On a folding wing, a rope loop makes the first fold turn twice as fast as the root. The fold's pulley has a pitch radius of 16 mm. Design the fixed one at the root.

Datum is the fork's face, square to a 10 mm hinge pin. Two 4 mm pegs stand out of it, 10.5 mm from the axis on opposite sides, and run on into a damper hub that begins 32 mm from the face. A 10 mm lock pin, 23 mm from the axis, ends 7 mm proud of the face.

The 2 mm rope comes as two strands, 19 and 27.4 mm from the face, with a 4.8 mm ball at every end. They are set to 60 N, so one needs a bought M6 slotted adjuster. The yoke swings through 90° on one side, and its guide block starts 38 mm from the axis. The line through both pegs points to the middle of that swing, within 3°. Away from it, 55 mm are free. Four a year.

Twice the speed at the fold means twice the radius here: 32 mm to the rope's centre. I turn the pulley from 6061-T6 bar, 32 mm wide, to fill the space up to the damper hub.

It starts with a hub 34 mm across and 11 mm long. That leaves 1 mm beside the lock pin and 4 mm beyond its tip. The rim follows, 70 mm across, and clears the guide block by 3 mm.

The first strand lies in a groove at 19 mm, with its ball in a 5 mm pocket. The second lies on a plain drum beside it and leaves straight into a lug tapped M6 for the adjuster, so the rope isn't bent at the thread. The lug reaches about 45 mm from the axis, so it points away from the yoke's swing. It is milled from a flange left in turning.

Two 4.1 mm holes let the pegs through. They keep the pulley from turning.

CAD program (CadQuery, mm):

```python
"""Root pulley. Z runs out from the fork's face; the yoke swings on the -X side, and the lug points to +X."""

from math import acos, atan2, cos, hypot, sin, sqrt
import cadquery as cq

ROOT_PIN = 10
ROOT_PULLEY_R = 32
ROOT_PULLEY_HUB = 34
ROOT_ANCHOR = -30
DOWEL_R = 10.5
PEG_D = 4
PULLEY_W = 32
PULLEY_HUB_L = 11
PULLEY_RIM = 3
GROOVE_Z, GROOVE_W, DRUM_Z, ADJUSTER_Z, ADJUSTER_D, ADJUSTER_THREAD = 19, 2.4, 22.5, 27.4, 6, 8  # along a pulley
ROPE_D = 2
BALL_POCKET = 5
LUG_FILLET = 3.4

PULLEY_PEGS = [(DOWEL_R, 0), (-DOWEL_R, 0)]


def pulley_lug(pitch_r):
    """How far a pulley's lug reaches out, and how far its two faces lie along the strand that has left the drum."""
    floor = pitch_r - ROPE_D / 2
    back = round(sqrt(floor ** 2 - (floor - 5) ** 2))
    return pitch_r + 5, back, back + ADJUSTER_THREAD


def pulley_profile(pitch_r, hub_d, pin):
    """A pulley as it is turned, with a flange from which the lug is milled."""
    inner, hub, r, floor = pin / 2 + 0.05, hub_d / 2, pitch_r + PULLEY_RIM, pitch_r - ROPE_D / 2
    low, high, flange = GROOVE_Z - GROOVE_W / 2, GROOVE_Z + GROOVE_W / 2, round(hypot(*pulley_lug(pitch_r)[::2]) + 0.5)
    return [(inner, 0), (hub - 0.5, 0), (hub, 0.5), (hub, PULLEY_HUB_L), (r, PULLEY_HUB_L), (r, low), (floor, low), (floor, high), (r, high), (r, DRUM_Z + 0.2),
            (flange, DRUM_Z + 0.2), (flange, PULLEY_W), (inner, PULLEY_W)]


def pulley_drum(pitch_r, anchor):
    """A pulley's drum with its lug."""
    floor, (out, back, front) = pitch_r - ROPE_D / 2, pulley_lug(pitch_r)
    heel = (pitch_r - 8, front)
    tangent = atan2(heel[1], heel[0]) + acos(floor / hypot(*heel))
    # centre of the fillet between the drum and the lug's back face
    fillet_y = back - LUG_FILLET
    fillet_x = sqrt((floor + LUG_FILLET) ** 2 - fillet_y ** 2)
    k = floor / (floor + LUG_FILLET)
    return (
        cq.Workplane("XY", origin=(0, 0, DRUM_Z))
        .moveTo(floor * cos(tangent), floor * sin(tangent))
        .threePointArc((-floor, 0), (k * fillet_x, k * fillet_y))
        .tangentArcPoint((fillet_x, back), relative=False)
        .lineTo(out, back)
        .lineTo(out, front)
        .lineTo(*heel)
        .close()
        .extrude(PULLEY_W - DRUM_Z)
        .rotate((0, 0, 0), (0, 0, 1), anchor)
    )


pitch_r = ROOT_PULLEY_R
hub_d = ROOT_PULLEY_HUB
pin = ROOT_PIN
anchor = ROOT_ANCHOR

r = pitch_r + PULLEY_RIM
front = pulley_lug(pitch_r)[2]

pulley = cq.Workplane("XZ").polyline(pulley_profile(pitch_r, hub_d, pin)).close().revolve(360, (0, 0), (0, 1))

# the flange is milled away around the drum and its lug
waste = (
    cq.Workplane("XY", origin=(0, 0, DRUM_Z))
    .circle(2 * r)
    .extrude(PULLEY_W - DRUM_Z)
    .cut(pulley_drum(pitch_r, anchor))
)
pegs = cq.Workplane("XY").pushPoints(PULLEY_PEGS).circle((PEG_D + 0.1) / 2).extrude(PULLEY_W)
adjuster = (
    cq.Workplane("XZ", origin=(pitch_r, front, ADJUSTER_Z))
    .circle(ADJUSTER_D / 2)
    .extrude(ADJUSTER_THREAD + 2)
    .rotate((0, 0, 0), (0, 0, 1), anchor)
)
ball_pocket = (
    cq.Workplane("YZ", origin=(r, 0, GROOVE_Z))
    .circle(BALL_POCKET / 2)
    .extrude(-(PULLEY_RIM + BALL_POCKET / 2))
    .rotate((0, 0, 0), (0, 0, 1), anchor)
)

result = pulley.cut(waste).cut(pegs).cut(adjuster).cut(ball_pocket)
```
